Three axes of a robot find their zero when a sprung feeler, pressed inward toward the axis, drops into a notch on the turning part, and this small block carries the notch. It sits on the flat back of a reducer's output, on two M3 threads 9 mm apart and square to the radius; the feeler, 3 mm thick and pointed, travels 5.5 mm above that back and rests at least 13 mm outward of the threads, with 5 mm of stroke. In the tightest place the threads lie at 24 mm radius, the feeler rests at 37.5 mm and the block turns inside a 76 mm bore; on the largest reducer the threads lie at 104 mm and the feeler rests at 117 mm. The yearly need is 1,200, and the only load is the feeler's spring.

With only a light spring to bear, plain mild steel will do. The block is cut from 16 mm square bar, 8 mm thick, so its outside needs little work.

The notched face lies 12 mm outward of the screws, at least 1 mm short of the resting feeler. Its corners pass closer. In the tight place they reach √(36² + 8²) = 36.9 mm, inside the bore's 38 mm and 0.6 mm short of the feeler; on the largest reducer they reach √(116² + 8²) = 116.3 mm, 0.7 mm short. So the axis turns freely until someone presses the feeler in.

The notch is a 90° groove 1.5 mm deep, as wide at its mouth as the feeler is thick. It runs parallel to the axis through the full 8 mm, so the feeler's height of 5.5 mm need not be exact.

Two screws rather than one keep the block from twisting. Tumbling takes off the burrs and blackening slows rust.

CAD program (CadQuery, mm):

```python
"""Notch block."""

import cadquery as cq

CLEAR = {3: 3.4, 4: 4.5, 5: 5.5, 6: 6.6, 8: 9, 10: 11, 12: 13.5, 16: 17.5, 20: 22}
VEE = 1.5
NOTCH_W = 16
NOTCH_T = 8
NOTCH_UP = 12
NOTCH_SCREWS = ((0, -4.5), (0, 4.5))

block = (
    cq.Workplane("XY")
    .box(NOTCH_W, NOTCH_W, NOTCH_T, centered=(True, True, False))
    .translate((NOTCH_UP - NOTCH_W / 2, 0, 0))
)

# screw holes
block = (
    block.faces(">Z")
    .workplane(origin=(0, 0, 0))
    .pushPoints(NOTCH_SCREWS)
    .hole(CLEAR[3])
)

# notch
notch = (
    cq.Workplane("XY")
    .polyline([(NOTCH_UP - VEE, 0), (NOTCH_UP + VEE, -2 * VEE), (NOTCH_UP + VEE, 2 * VEE)])
    .close()
    .extrude(NOTCH_T)
)

result = block.cut(notch)
```
